A small teaching robot has a body with two upright sides. This part is one side; it ties the deck, drive and neck together. 20,000 a year, for indoor use by children.

Datum: the front upper screw. Distances run aft, then down.
- M3 screws at (0, 0) and (12, 0).
- Pegs of the rear cross piece at (48, 0) and (60, 0).
- Pegs of the outer adapter at (30, 6), (42, 6) and (54, 6).
- Neck pegs at (0, 12), (12, 12), (0, 24) and (12, 24).
- All pegs grip over 3.22 mm and are 3 mm long, and must pull out by hand and go in again. Both pegs of the rear cross piece, the middle one of the outer adapter and one of the neck's are round. The others are relieved to 2.9 mm toward the round peg of their group, so that they take up errors of pitch.
- A gearmotor passes through the side's plane from 18.5 to 59 aft and 15 to 37 down. A 3 mm plate lies on top of it from 24 to 48 aft. The controller's underside is 9 mm above the datum.
- The neck can put 5.6 N and 1.0 N m, in the plane of the part, on its four pegs.

Every joint lies on a 12 mm grid or its half step, so a flat block does the job. It is 3 mm thick, the length of a peg, and measures 72 × 36 mm. The lower rear 48 × 18 mm is left out for the gearmotor. That leaves 3 mm above it for its plate, and 0.5 mm to the front leg.

Sixteen holes of 3.2 mm grip the 3.22 mm pegs by 0.02 mm, little enough to stay elastic. For this the mould's hole pins are ground and tuned to 0.01 mm either way, as for all toy blocks. Each has a 0.3 mm lead-in at both mouths.

The strip above the gearmotor is the weak section, 18 mm deep with a hole in it. Its section modulus is about 130 mm³, so 1.0 N m gives some 8 MPa, against about 40 MPa for ABS.

The part is injection moulded flat in ABS, without slides. Honeycomb recesses 0.5 mm deep in both faces leave 2 mm of plastic between them and full-thickness lands round the holes.

The part in FreeCAD (millimetres):

```python
"""Side plate. The origin is the middle of its 72 x 36 outline and of its thickness; x runs aft and y up, so the front upper screw is at (-30, 12).

SIDE_Y and SIDE_CUT_Y count aft from the robot's rear axle."""

import math

import FreeCAD as App
import Part
from FreeCAD import Vector

PITCH = 12
HALF = PITCH / 2
THICK = 3
HOLE = 3.2
LEAD_IN = 0.3
RIB = 1
PLATE_CORNER = 1
COMB_R = 5  # honeycomb recess, to its corners
COMB_RING = 2.9  # land round each hole
COMB_DEEP = 0.5
COMB_NOTCH = (5, 4.4)  # three-sided recess between two cells at an edge: base, height
SIDES = (-1, 1)  # the two faces, or the lower and upper edge of a row of cells
SIDE_CELLS, SIDE_ROWS = 6, 3
SIDE_Y = -18
SIDE_CUT_Y = -30  # behind this the lower half is left out for the gearmotors


def grid(columns, rows=1):
    """Cell centres of a block, about its middle."""
    return [((i - (columns - 1) / 2) * PITCH, (j - (rows - 1) / 2) * PITCH) for i in range(columns) for j in range(rows)]


def corner_holes(cells):
    """The half-pitch holes, where four cells meet."""
    return [(x + HALF, y + HALF) for x, y in cells if {(x + PITCH, y), (x, y + PITCH), (x + PITCH, y + PITCH)} <= set(cells)]


def polygon(points):
    """A flat face from its corners."""
    return Part.Face(Part.makePolygon(points + points[:1]))


def honeycomb(cells):
    """The recesses of a flat face: a hexagon round each cell's land, a notch between cells along the edges."""
    base, height = COMB_NOTCH
    notches = [(x + HALF, y, s) for x, y in cells for s in SIDES
               if (x + PITCH, y) in cells and not {(x, y + s * PITCH), (x + PITCH, y + s * PITCH)} & set(cells)]
    corners = [Vector(COMB_R * math.cos(math.radians(a)), COMB_R * math.sin(math.radians(a)), 0) for a in range(0, 360, 60)]
    land = Part.Face(Part.Wire(Part.makeCircle(COMB_RING)))
    ring = polygon(corners).cut(land).Faces[0]
    comb = [ring.translated(Vector(x, y, 0)) for x, y in cells]
    for x, y, s in notches:
        comb.append(polygon([Vector(x - base / 2, y + s * (HALF - RIB), 0),
                             Vector(x, y + s * (HALF - RIB - height), 0),
                             Vector(x + base / 2, y + s * (HALF - RIB), 0)]))
    return comb


def block_hole(d=HOLE):
    """Through a plate about z = 0, with a lead-in at each mouth."""
    half = [(d / 2, THICK / 2 - LEAD_IN), (d / 2 + LEAD_IN, THICK / 2), (0, THICK / 2)]
    return turned(*half, *[(r, -z) for r, z in half[::-1]])


def flat_block(plate, comb, holes):
    """A plate about z = 0, with its pattern on both faces."""
    recesses = [face.translated(Vector(0, 0, s * THICK / 2)).extrude(Vector(0, 0, -s * COMB_DEEP)) for s in SIDES for face in comb]
    hole = block_hole()
    return plate.cut(recesses).cut([hole.translated(Vector(x, y, 0)) for x, y in holes])


def turned(*profile):
    """A solid of revolution about z, from (r, z) corners."""
    return polygon([Vector(r, 0, z) for r, z in profile]).revolve(Vector(0, 0, 0), Vector(0, 0, 1), 360)


cut = SIDE_CUT_Y - SIDE_Y
every = grid(SIDE_CELLS, SIDE_ROWS)
kept = lambda places: [(x, y) for x, y in places if x < cut or y > 0]
length, width = SIDE_CELLS * PITCH, SIDE_ROWS * PITCH
outline = polygon([Vector(x, y, -THICK / 2) for x, y in (
    (-length / 2, -width / 2), (cut, -width / 2), (cut, 0),
    (length / 2, 0), (length / 2, width / 2), (-length / 2, width / 2))])
plate = outline.extrude(Vector(0, 0, THICK))
plate = plate.makeFillet(PLATE_CORNER, [e for e in plate.Edges if e.BoundBox.ZLength > THICK / 2])
cells = kept(every)
comb = [face for face in honeycomb(cells) if face.CenterOfMass.x < cut or face.CenterOfMass.y > HALF + COMB_RING + RIB]

result = flat_block(plate, comb, cells + kept(corner_holes(every)))
Part.show(result)
```
